A robot's squeegee arm hangs on a carrier that swings 15° each way about a fixed vertical pin, 25 mm in diameter. This is the core of that carrier.

Measured down from the frame plate, a retaining washer closes the pin at 136.75 mm. The core turns on two plastic bushes, one pushed in from each end. They are 28 mm outside and sit 20 deep, with flanges 35 across and 1.5 thick. Leave 0.5 to 1 mm of end play in all.

Two 6 mm steel side plates, with inner faces 40 mm apart, will be welded to it. They carry the arm's hinge pin 170 mm below the frame plate. A snag pulls there with 1,000 N, horizontally. The place is wet. One per machine, 200 a year.

Since two flat plates have to be welded on 40 mm apart, I start from 40 mm square bar in S235, and the plates lie on its sides without any milling. It is sawn, faced to 133 mm and bored right through in a four-jaw chuck, to 27.7 mm at first. The welds will draw the bore a little, so it is reamed to its 28 mm once the plates are on. With the two 1.5 mm flanges the assembly is 136 long, so 0.75 mm of play remains.

A straight bore serves both bushes and keeps their seats in line. It leaves 6 mm of wall at the thinnest, equal to the side plates, so the welds don't meet thin metal. The 35 mm flanges stay inside the square. S235 rusts in the wet, so the welded carrier is painted outside, and the bore is greased before the bushes go in.

The length matters for the bushes. Their middles are 113 mm apart, so the 1,000 N at the hinge loads the lower one with 1,000 × 158 / 113 = 1,400 N. Over 25 × 20 mm that is 2.8 MPa, which plastic bears dry.

The part in CadQuery (millimetres):

```python
"""Swivel block. z runs up from its lower end, which is 135 mm below the frame plate."""

import cadquery as cq

KING_BUSH = 28
SWIVEL_W = 40
SWIVEL_H = 133

swivel = (
    cq.Workplane("XY")
    .rect(SWIVEL_W, SWIVEL_W)
    .circle(KING_BUSH / 2)
    .extrude(SWIVEL_H)
)

result = swivel
```
